- The fixed, hollow axle of a magnetic drive roller. The roller turns on it and the drive shaft turns inside it.
- Datum: end face of the drive housing's nose, 92 mm diameter, bore 67, eight M5 threads on a 79 mm circle. Distances run outwards.
- Roller bearings 35 x 62 x 14 at 32 to 46 and 108 to 122, clamped with all between them by an M35 x 1.5 nut, 11 high.
- Between them a magnet hanger, 36 wide, centred at 77. Its two M8 set screws, at 68 and 86 and in line with one of the M5 threads, must keep it from turning.
- Shaft seal: lip diameter 45, at 16 to 23.
- Drive shaft: 19.5 mm; its 44 mm flange ends at 7. Its bearing, 20 x 32 x 7, starts at 8 and must slide against a 2 mm spring.
- Load: 2,100 N from the wall, at worst 148 out.
- Wet and dusty; 80 a year.

Bending at the inner bearing's shoulder sets the section. There the load's lever is 116 mm, and a 35 mm tube with a 21 mm bore sees 2,100 x 116 / 3,664 = 66 MPa. Tempered 42CrMo4 takes that lightly, and at about 30 HRC it is hard enough for the bearing seats, on which nothing turns. It is too soft for the seal's lip, which needs about 55 HRC in dust. So the neck is induction-hardened to 55 HRC from 16 to 24, and plunge-ground there to 45 mm, which leaves no spiral to carry dirt or water under the lip. The hardening comes before the finishing cuts, so that the bearing seats keep none of its distortion. The bore clears the shaft by 0.75 mm.

Both roller bearing seats and the thread are turned in one chucking, so they run true to each other. The pilot and the shaft bearing's seat follow in the second.

The flange is 92 x 14 mm, with screw heads sunk 5.5. Its pilot is drawn with 0.01 mm of play in the housing; the H6/h6 fit allows up to 0.038 mm. A 45 mm neck carries the seal lip and forms the bearing's shoulder.

Inside, a 48 mm room takes the shaft's flange. Behind it a 32.02 mm seat lets the bearing slide, and ends at 17 to back the spring. A flat, 1 mm deep and 32 long, gives the set screws a face that can't turn.

The part in build123d (millimetres):

```python
"""Spindle."""

from math import cos, radians, sin
from build123d import *

CLEARANCE = {3: 3.4, 4: 4.5, 5: 5.5, 6: 6.6, 8: 9.0, 10: 11.0, 12: 13.0}
COUNTERBORE = {4: 8.0, 5: 9.5}
LEAD_IN = 0.5
SNUG = 0.01  # drawn play of the pilot in the housing's bore (H6/h6)


def bolt_circle(d, count, start=0):
    return [(d / 2 * cos(radians(start + 360 * k / count)), d / 2 * sin(radians(start + 360 * k / count))) for k in range(count)]


GEARBOX_X = 33
GEARBOX_W = 60
LID_X = GEARBOX_X + GEARBOX_W / 2
LID_T = 8
HOUSING_X = LID_X + LID_T
HOUSING_T = 29
NOSE_D, NOSE_L, NOSE_BORE = 92, 16, 67
SPLINE_T = 10
SPLINE_SEAT = 16
SPLINE_X = HOUSING_X + SPLINE_SEAT - SPLINE_T
FLEX_L = 36
SHAFT_X = SPLINE_X + FLEX_L
SHAFT_FLANGE, SHAFT_COLLAR = (44, 10), (23, 1)  # diameter, length
SHAFT_BEARING, WHEEL_BEARING, LIP_SEAL = (20, 32, 7), (35, 62, 14), (45, 55, 7)  # bore, outside, width
SPINDLE_X, SPINDLE_FLANGE_T, SPINDLE_PILOT, SPINDLE_BORE = HOUSING_X + HOUSING_T + NOSE_L, 14, 3, 21
SPINDLE_BOLTS, SPINDLE_SUNK = bolt_circle(79, 8), 5.5
SHAFT_BEARING_X = SHAFT_X + SHAFT_FLANGE[1] + SHAFT_COLLAR[1]
FLOAT_PLAY, FLOAT_SPRING = 0.02, (27, 31.6, 2)  # bore, outside, fitted height
LOCKNUT_T = 11
LOCKNUT_PITCH = 1.5
RELIEF = (32.8, 3)
ROLLER_IN = 102
ROLLER_OUT = 284
ROLLER_X = (ROLLER_IN + ROLLER_OUT) / 2
HUB_SEAT = 46
INNER_BEARING_X, OUTER_BEARING_END = ROLLER_IN + HUB_SEAT, ROLLER_OUT - HUB_SEAT
SPINDLE_L, RELIEF_Z = OUTER_BEARING_END + LOCKNUT_T + 2 * LOCKNUT_PITCH - SPINDLE_X, OUTER_BEARING_END - 2 - SPINDLE_X
SPINDLE_FLAT = 1
SPINDLE_FLAT_L = 32
DOWN = (Align.CENTER, Align.CENTER, Align.MAX)
FLIP = Rot(180, 0, 0)
FACING = {"+X": Rot(0, 90, 0), "-X": Rot(0, -90, 0), "+Y": Rot(-90, 0, 0), "-Y": Rot(90, 0, 0), "+Z": Rot(0, 0, 0), "-Z": FLIP}


def seats(side, level, points=((0, 0),)):
    """Places on the face that looks toward side, each with its z pointing out; points hold the two other coordinates."""
    k = "XYZ".index(side[1])
    return [Pos(*p[:k], level, *p[k:]) * FACING[side] for p in points]


def on(side, level, points=((0, 0),)):
    return Locations(*seats(side, level, points))


def drill(d, depth):
    Cylinder(d / 2, depth, align=DOWN, mode=Mode.SUBTRACT)


def counterbore(m, depth, sunk):
    drill(CLEARANCE[m], depth)
    drill(COUNTERBORE[m], sunk)


def turned(*corners):
    """Revolves a half section about z. A corner is (radius, z), or (radius, z, chamfer)."""
    with BuildSketch(Plane.XZ) as section:
        Polygon(*[c[:2] for c in corners], align=None)
        for r, z, *size in corners:
            if size:
                chamfer(section.vertices().sort_by_distance((r, z, 0))[0], size[0])
    revolve(section.sketch, Axis.Z)


# Under the seal's lip, from 16 to 24, the neck is induction-hardened to 55 HRC and plunge-ground.
seat, neck, pilot = WHEEL_BEARING[0] / 2, LIP_SEAL[0] / 2, (NOSE_BORE - SNUG) / 2
shoulder, relief = INNER_BEARING_X - SPINDLE_X, RELIEF_Z
room, bore = SHAFT_FLANGE[0] / 2 + 2, (SHAFT_BEARING[1] + FLOAT_PLAY) / 2
bearing = SHAFT_BEARING_X - SPINDLE_X
stop = bearing + SHAFT_BEARING[2] + FLOAT_SPRING[2]
with BuildPart() as spindle:
    turned((room, -SPINDLE_PILOT), (pilot, -SPINDLE_PILOT, LEAD_IN), (pilot, 0), (NOSE_D / 2, 0, LEAD_IN), (NOSE_D / 2, SPINDLE_FLANGE_T, LEAD_IN),
           (neck, SPINDLE_FLANGE_T), (neck, shoulder, 1), (seat, shoulder), (seat, relief), (RELIEF[0] / 2, relief),
           (RELIEF[0] / 2, relief + RELIEF[1]), (seat, relief + RELIEF[1]), (seat, SPINDLE_L, 1), (SPINDLE_BORE / 2, SPINDLE_L),
           (SPINDLE_BORE / 2, stop), (bore, stop), (bore, bearing, LEAD_IN), (room, bearing))
    with on("+Z", SPINDLE_FLANGE_T, SPINDLE_BOLTS):
        counterbore(5, SPINDLE_FLANGE_T, SPINDLE_SUNK)
    with on("+Y", seat, [(0, ROLLER_X - SPINDLE_X)]):  # flat for the hanger's set screws
        Box(2 * seat, SPINDLE_FLAT_L, SPINDLE_FLAT, align=DOWN, mode=Mode.SUBTRACT)

result = spindle.part
```
